- Two servos sit tail to tail in a robot's upper arm, with a 4 mm gap between them. A spine joins their backs. This part joins their front faces.
- Datum: middle of the gap, on the front faces, which are flush and 21 mm wide.
- M2 threads, 7 mm deep, at 6 mm each side of the centreline, 5.5 mm above and below the datum.
- The shoulder's bracket turns 5 mm in front of the faces, and the lower servo's cross horn 10.6 mm in front.
- The spine's middle lies 35 mm behind the faces.
- Load: the shoulder can stall at 1 N m, bending the arm either fore and aft or sideways.
- Four a year, indoors.

Fore and aft, tie and spine work as a pair 35.6 mm apart, so 1 N m pulls the tie with 28 N. Sideways it bends in its own plane. A flat plate is stiff in both directions, so this is a laser-cut piece of 1.2 mm 5052 without a bend.

It is as wide as the servos, 21 mm, and 18 mm long, which leaves 3.5 mm from the hole centres to the end edges. At a row of holes, 19.9 mm² remains, and 28 N gives 1.4 MPa. If the tie took the whole 1 N m sideways without the spine, it would see 14 MPa.

With 1.6 mm screw heads it stands 2.8 mm off the faces, so the shoulder's bracket passes 2.2 mm in front. The holes are 2.2 mm, and the corners are rounded to 1.5 mm.

CAD program (CadQuery, mm):

```python
"""Arm tie. Origin on the upper servo's shaft axis, in the plane of the front faces, 32.5 mm above the datum; y points up the arm, z forward."""

import cadquery as cq

T = 1.2
M2_CLEAR = 2.2
SIDE = 10.5
TAIL_HOLE = 27
HOLE_Y = 6
CRANK_Z = -65
BOTH = (1, -1)
TAIL_HOLES = [(TAIL_HOLE, s * HOLE_Y) for s in BOTH]
HANGING_HOLES = [(y, -x) for x, y in TAIL_HOLES]         # of a servo whose tail points down
CRANK_HOLES = [(y, CRANK_Z + x) for x, y in TAIL_HOLES]
TIE_HOLES = HANGING_HOLES + CRANK_HOLES

y0, y1 = CRANK_Z + TAIL_HOLE - 3.5, 3.5 - TAIL_HOLE

tie = (
    cq.Workplane("XY")
    .center(0, (y0 + y1) / 2)
    .rect(2 * SIDE, y1 - y0)
    .extrude(T)
    .edges("|Z")
    .fillet(1.5)
    .cut(cq.Workplane("XY").pushPoints(TIE_HOLES).circle(M2_CLEAR / 2).extrude(T))
)

result = tie
```
